The root of a folding propeller blade needs a hard-wearing bearing. The blade is glass-filled nylon, moulded round the bearing as a round eye 28 mm across and 10 mm thick; the eye turns on a stainless pin of 9.96 mm, between two flat plastic washers 10 mm apart. At 4,100 rpm the blade pulls outward with 2.1 kN, it swings up to 114.5° each way when it is folded or spun open, spray mist reaches the joint, and the bearing may never work loose in the nylon; with eight to an aircraft, 8,000 are needed a year.

Brass runs well on stainless steel without grease, doesn't rust, and turns quickly from bar, which suits 8,000 small round pieces.

The bore is reamed to 10 mm, 0.04 mm over the pin. Over its 10 mm length the pull gives 2,100 / (10 x 10) = 21 MPa, modest for a joint that only swings now and then. The length equals the eye's thickness, so brass and nylon meet the washers together.

Outside it is 13 mm across, with a collar of 20 mm, 2 mm thick, at mid-height. The collar locks the bush lengthwise once the nylon has shrunk onto it. It also evens out the moulding: a plain bush would leave 7.5 mm of solid nylon round it, while the collar leaves about 4 mm above, below and outside. Pressure on the nylon is 2,100 / (13 x 8 + 20 x 2) = 15 MPa.

With a plain rim the bush could still work loose by turning: only friction would hold it, and the grip of the shrunk nylon fades as nylon creeps and takes up water. With a friction of 0.3 the pin drags at the bore with 2,100 x 0.3 x 5 = 3,150 N mm at full pull. The pull also presses the barrel on the nylon, which at the same friction holds it with about 2,100 x 0.3 x 6.5 = 4,100 N mm, but dried spray in the bore can use up so small a lead. So the collar's rim has a straight knurl of 1 mm pitch, 63 grooves 0.4 mm deep, which the nylon fills. Even with no friction to help, they hold the pin's full drag with a pressure on the nylon of only 3,150 / (63 x 0.4 x 2 x 9.8) = 6 MPa.

The part in FreeCAD (millimetres):

```python
"""Eye bush. The blade is moulded round it, and shrinks onto it."""

import FreeCAD as App
import Part
from FreeCAD import Vector

EYE_T = 10
EYE_BUSH_D, EYE_COLLAR_D, EYE_COLLAR_T = 13, 20, 2  # its moulded-in bush, whose collar keys it lengthwise and keeps the nylon's wall even
KNURLS, KNURL_DEPTH = 63, 0.4  # grooves in the collar's rim, at 1 mm pitch: the nylon fills them, which keeps the bush from turning
BLADE_PIN_D = 10

bore, r, collar, low = BLADE_PIN_D / 2, EYE_BUSH_D / 2, EYE_COLLAR_D / 2, (EYE_T - EYE_COLLAR_T) / 2
bush = Part.makeCylinder(r, EYE_T)
bush = bush.fuse(Part.makeCylinder(collar, EYE_COLLAR_T, Vector(0, 0, low))).removeSplitter()
bush = bush.cut(Part.makeCylinder(bore, EYE_T))

# the knurl's grooves, with flanks at 90 degrees
profile = Part.makePolygon([
    Vector(collar - KNURL_DEPTH, 0, low),
    Vector(collar, -KNURL_DEPTH, low),
    Vector(collar + KNURL_DEPTH, 0, low),
    Vector(collar, KNURL_DEPTH, low),
    Vector(collar - KNURL_DEPTH, 0, low),
])
groove = Part.Face(profile).extrude(Vector(0, 0, EYE_COLLAR_T))
grooves = [groove.rotated(Vector(0, 0, 0), Vector(0, 0, 1), i * 360 / KNURLS) for i in range(KNURLS)]
bush = bush.cut(grooves)

result = bush.removeSplitter()
Part.show(result)
```
